- 30,000 a year are needed of this cover for a box of capped sample tubes. It keeps out dust and loose frost, shows the caps and offers a place to write on the front.
- Heights are from the box's rim, distances from its vertical centre planes.
- The rim is 128 mm square outside, with its rear left corner cut 10 mm along each side and its upright edges rounded to 2.2 mm. Its flat top runs from 63.3 to 64 mm out. Below it the walls taper inward by 1 degree.
- The tallest caps reach 29.9 mm up. The widest reach 24.9 mm up and, when leaning, 61.1 mm out.
- The closed box slides into a bay 133 mm square, with 51 mm of height above the rim.
- One gloved hand takes it off and puts it on, also at -80 °C, without careful aiming.
- It stays on in the autoclave at 121 °C, where steam must get in. It is washed with ethanol and bleach.

Nothing should have to flex at -80 °C, so this lid has no hinge or snap. It rests on the rim by its own weight, about 0.5 N, and steam gets in round the edge. Clarified polypropylene shows the caps and survives the autoclave; injection moulding gives the stepped wall in one shot.

The wall is nominally 1.5 mm. The ceiling is 33 mm above the rim, 3.1 mm over the tallest cap. The sides have 2 degrees of draft, which leaves about 0.5 mm beside a leaning wide cap when the lid is centred; 3 degrees would leave only 0.1 mm.

A band 7.5 mm deep surrounds the rim with 0.3 mm of play a side. At front and rear it sweeps down to 15 mm, so those edges find the box first, helped by a 0.7 mm inner chamfer. Outside it measures 132.1 mm, inside the 133 mm bay. The cut corner allows one orientation, which keeps the 60 × 22 mm frosted writing field at the front. The gate sits in a dimple on top, below the surface.

The model, in build123d:

```python
"""Lid."""

from math import radians, sqrt, tan
from build123d import *

DRAFT = 1
KEY = 10  # cut corner at the rear left, along each side
ROOT_R = 0.3  # at the root of the band
LEAD = 0.7  # lead-in inside the band's lower edge
DIMPLE_D, DIMPLE_H = 4, 0.5  # sinks a gate under its face
GATE_H = 0.2
LID_GATE_D = 1.6
RIM = 128  # across the outside of the rim
CORNER_R = 2.2
LID_H = 34.5
LID_T, LID_DRAFT = 1.5, 2
LID_PLAY = 0.3  # a side
BAND_H, APRON_H = 7.5, 15
STEP_R = 1.2
FIELD_W, FIELD_H, FIELD_Z = 60, 22, 6.5  # frosted writing field
FIELD_DRAFT = 1.8  # its texture is drawn as a facet that rises from the wall at its lower edge


def slope(angle):
    return tan(radians(angle))


UP = (Align.CENTER, Align.CENTER, Align.MIN)
DOWN = (Align.CENTER, Align.CENTER, Align.MAX)
BAND = RIM + 2 * (LID_PLAY + LID_T + APRON_H * slope(DRAFT))  # outside, at the aprons' edge


def keyed_block(size, z, height, radius, end_radius=0, angle=DRAFT):
    """A square block with the cut corner, size across at z, drafted toward its far end."""
    half, key = size / 2, KEY + (size - RIM) * (1 - sqrt(0.5))
    with BuildPart() as block:
        with BuildSketch(Plane.XY.offset(z)):
            Polygon((-half, -half), (half, -half), (half, half), (key - half, half), (-half, half - key), align=None)
        extrude(amount=height)
        draft(block.faces().filter_by(Plane.XY, reverse=True), Plane((0, 0, z), z_dir=(0, 0, height)), angle)
        fillet(block.edges().filter_by(Plane.XY, reverse=True), radius)
        if end_radius:
            fillet(block.edges().group_by(Axis.Z)[-1 if height > 0 else 0], end_radius)
    return block.part


def inside_corners(builder, low, high=None):
    """The hollow edges at the height low, or from there up to high."""
    high = low if high is None else high
    return builder.edges().filter_by(lambda edge: low - 0.01 < edge.center().Z < high + 0.01 and edge.is_interior)


def dimple(gate):
    """The dish round a gate, under z = 0."""
    with BuildPart() as dish:
        Cone(DIMPLE_D / 2 - DIMPLE_H, DIMPLE_D / 2, DIMPLE_H, align=DOWN)
        with Locations((0, 0, -DIMPLE_H)):
            Cylinder(gate / 2, GATE_H, align=UP, mode=Mode.SUBTRACT)
    return dish.part


def lid_room():
    """The lid's inside and all under its edge, which is straight at the sides and an arc at front and rear."""
    end = RIM / 2 - CORNER_R
    with BuildPart() as room:
        with BuildSketch(Plane.XZ):
            with BuildLine():
                ThreePointArc((-end, -BAND_H), (0, -APRON_H), (end, -BAND_H))
                Polyline((end, -BAND_H), (RIM, -BAND_H), (RIM, -RIM), (-RIM, -RIM), (-RIM, -BAND_H), (-end, -BAND_H))
            make_face()
        extrude(amount=RIM, both=True)
        add(keyed_block(BAND - 2 * LID_T, -APRON_H, APRON_H, CORNER_R, LID_PLAY))
        chamfer(inside_corners(room, -APRON_H, -BAND_H), LEAD)
        add(keyed_block(RIM - 2 * LID_T, 0, LID_H - LID_T, CORNER_R - LID_T, CORNER_R - LID_T, LID_DRAFT))
        with Locations((0, 0, LID_H - LID_T)):  # keeps the wall under the gate's dimple
            Cone(DIMPLE_D / 2, DIMPLE_D / 2 + LID_T, DIMPLE_H, align=DOWN, mode=Mode.SUBTRACT)
    return room.part


with BuildPart() as lid:
    add(keyed_block(RIM, 0, LID_H, CORNER_R, CORNER_R, LID_DRAFT))
    field = Plane((0, FIELD_Z * slope(LID_DRAFT) - RIM / 2, FIELD_Z), x_dir=(1, 0, 0), z_dir=(0, -1, slope(FIELD_DRAFT)))
    with BuildSketch(field):
        Rectangle(FIELD_W, FIELD_H, align=(Align.CENTER, Align.MIN))
    extrude(amount=-LID_T)
    add(keyed_block(BAND, -APRON_H, APRON_H + LID_T, CORNER_R + LID_T, STEP_R))
    fillet(inside_corners(lid, LID_T), ROOT_R)
    add(lid_room(), mode=Mode.SUBTRACT)
    with Locations((0, 0, LID_H)):
        add(dimple(LID_GATE_D), mode=Mode.SUBTRACT)

result = lid.part
```
